In a kebab grill's base, this wall parts the knife drive on the left from the fat well on the right, and carries the trays' left edge and a burner rail (100 N) at z = 158. From the base's front left corner on the bench (x right, y back, z up), it stands on cross tubes topped at z = 45, between a cable chain bracket seated at x = 262.8 (M4 at y = 252 and 264, z = 99) and a tray starting at x = 266. It ends at the back wall, y = 714.2. The 0.8 mm front panel rises from y = 0, z = 50, leaning back 30 degrees up to z = 150, where it turns flat and runs back to y = 72. A belt duct crosses at y = 440 to 554, up to z = 85. A 30 mm square mast rises at x = 201, y = 625. An M6 tray knob sits at x = 218, y = 245. Moving column supports reach x = 183. Yearly need: 300.

One sheet can be both wall and shelf: an upright with its top folded to the left. I use 1.2 mm stainless 304, laser cut and bent once, because fat and cleaners reach it and 300 a year pays for no die.

The upright fills the gap from x = 262.8 to 264, so the chain bracket seats on one face and the tray clears the other by 2 mm. The shelf runs left at z = 158 and stops at x = 187, 4 mm short of the moving supports.

At the front, the upright has a nose that follows the back of the sloping panel, so the two can be welded. A window 120 mm wide, up to z = 86, passes the duct with about 3 mm at each side and 1 mm above. A 30.6 mm notch in the shelf lets the mast through. The holes are 6.6 mm for the knob and 4.5 mm for the bracket.

CAD program (build123d, mm):

```python
"""Inner wall."""

import math
from build123d import *

X, Y, Z = Vector(1, 0, 0), Vector(0, 1, 0), Vector(0, 0, 1)
HIGH = (Align.CENTER, Align.CENTER, Align.MAX)
CUT = Mode.SUBTRACT


def sin(angle):
    return math.sin(math.radians(angle))


def cos(angle):
    return math.cos(math.radians(angle))


def tan(angle):
    return math.tan(math.radians(angle))


def seats(way, points):
    """Places for screws or holes: at each point, with +z along way, out of the work."""
    return [Plane(origin=point, z_dir=way).location for point in points]


THIN = 0.8
WALL = 1.2
EDGE = 0.2  # the break that is brushed on both sides of a large sheet's cut edges; with edge=0 a piece is as it leaves the brake
CLEAR = {3: 3.4, 4: 4.5, 5: 5.5, 6: 6.6, 8: 9}  # ISO 273 medium
CHAIN_ROOM = 18
CHAIN_FLOOR = 5
CHAIN_HOLES = (-6, 6)
CHAIN_OUT = CHAIN_FLOOR + CHAIN_ROOM / 2  # a bracket's foot to the middle of its chain


def chain_end(foot, out, run):
    """The place of a chain's end bracket: z out of the face it stands on, x toward the links."""
    return Plane(origin=foot, x_dir=run, z_dir=out).location


def chain_screws(*ends):
    return [end * Pos(u, 0, CHAIN_FLOOR) for end in ends for u in CHAIN_HOLES]


BASE_D = 715
BASE_Z = 20
DECK_Z = 150
LEDGE_Z = 158
KNEE_Z, LEAN = 50, 30  # the fascia leans back above its knee
BROW_Y = (DECK_Z - KNEE_Z) * tan(LEAN)
TOP_Y = 72  # the flat top of the fascia, the front panel, ends here
FRONT = [(TOP_Y, DECK_Z), (BROW_Y, DECK_Z), (0, KNEE_Z), (0, BASE_Z)]
SPIT_X, SPIT_Y = 474, 385
WELL = 210  # half the width of the well under the trays
LEDGE_X = 187
FRAME = 25
FRAME_Y = 75
FRAME_TOP = BASE_Z + FRAME
CROSS_Y = (100, SPIT_Y, 625)
TRAY_KNOBS = seats(Z, [(SPIT_X + side * 256, 245, LEDGE_Z + THIN) for side in (-1, 1)])
MAST = 30
MAST_X = 201
MAST_Y = CROSS_Y[2]
DUCT_H = 40
DUCT_TOP = FRAME_TOP + DUCT_H
BAR_TOP = 85
FEED_RAIL = dict(width=15, high=15, pitch=60, screw=4, sink=5.3, head=7.5, top=28, gap=4.3, block=(34, 61), holes=26)  # size 15
SLED_Z = BAR_TOP + FEED_RAIL["top"]
COLUMN = Pos(8, 72, 160)
RISER_Y = (29, 117)
FEED_CHAIN_R, WELL_FACE = 40, SPIT_X - WELL - WALL  # the feed's chain lies on its side, beside the rails
FEED_CHAIN = [chain_end((WELL_FACE, 258, SLED_Z - CHAIN_OUT), -X, -Y),
              chain_end((WELL_FACE - CHAIN_OUT - 2 * FEED_CHAIN_R, COLUMN.position.Y + RISER_Y[0] + 4, SLED_Z), -Z, -Y)]  # its loop stays clear of the fascia


def slab(xs, ys, zs, mode=Mode.ADD):
    """A block between two values on each axis."""
    with Locations(tuple(sum(ends) / 2 for ends in (xs, ys, zs))):
        Box(*(abs(ends[1] - ends[0]) for ends in (xs, ys, zs)), mode=mode)


def prism(plane, corners, height, radius=0, mode=Mode.ADD):
    with BuildSketch(plane) as sketch:
        Polygon(*corners, align=None)
        if radius:
            fillet(sketch.vertices(), radius)
    extrude(sketch.sketch, height, dir=plane.z_dir, mode=mode)


def holes(places, d, depth, start=0):
    """Holes under places, from start to start + depth below each."""
    with Locations(*[place * Pos(0, 0, -start) for place in places]):
        Cylinder(d / 2, depth, align=HIGH, mode=CUT)


def beside(points, t):
    """The line that runs t to the left of a line through points."""
    path = [Vector(*point) for point in points]
    lefts = [Z.cross(b - a).normalized() for a, b in zip(path, path[1:])]
    return [p + (a + b) * (t / (1 + a.dot(b))) for p, a, b in zip(path, lefts[:1] + lefts, lefts + lefts[-1:])]


def folded(plane, points, t, length):
    """A sheet bent along the plane's normal. One face runs through points, the metal lies to their left; inner radii are t."""
    near, far = [Vector(*point) for point in points], beside(points, t)
    with BuildSketch(plane) as sketch:
        Polygon(*[(p.X, p.Y) for p in near + far[::-1]], align=None)
        for k in range(1, len(near) - 1):
            left_turn = (near[k] - near[k - 1]).cross(near[k + 1] - near[k]).Z > 0
            for corner, radius in zip((near[k], far[k]), (2 * t, t) if left_turn else (t, 2 * t)):
                fillet(sketch.vertices().sort_by_distance(corner)[0], radius)
    extrude(sketch.sketch, length, dir=plane.z_dir)


def break_edges(sheet, t, edge):
    """Chamfers both sides of the cut edges that a sheet has so far, but for those of its round holes."""
    def across(line):
        return abs(line.length - t) < 1e-3

    if edge:
        cuts = [face for face in sheet.faces() if any(map(across, face.edges()))]
        chamfer([rim for face in cuts for rim in face.edges() if not across(rim) and not rim.is_closed], edge)


edge = EDGE

x = SPIT_X - WELL
with BuildPart() as wall:
    folded(Plane.XZ.offset(THIN - BASE_D), [(x, FRAME_TOP), (x, LEDGE_Z), (LEDGE_X, LEDGE_Z)], WALL, BASE_D - THIN - FRAME_Y)
    top, brow, knee, _ = beside(FRONT, THIN)
    prism(Plane.YZ.offset(x - WALL), [(FRAME_Y, top.Y), (brow.X + 1, top.Y), (brow.X - sin(LEAN), brow.Y - cos(LEAN)), (knee.X, knee.Y), (knee.X, FRAME_TOP), (FRAME_Y, FRAME_TOP)], WALL)
    slab((x - 3, x + 1), (437, 557), (FRAME_TOP, DUCT_TOP + 1), CUT)  # the belt duct passes
    slab((LEDGE_X, MAST_X + MAST / 2), (MAST_Y - MAST / 2 - 0.3, MAST_Y + MAST / 2 + 0.3), (DECK_Z, LEDGE_Z), CUT)
    break_edges(wall, WALL, edge)
    holes(TRAY_KNOBS[:1], CLEAR[6], 4)
    holes(chain_screws(FEED_CHAIN[0]), CLEAR[4], WALL, CHAIN_FLOOR)

result = wall.part
```
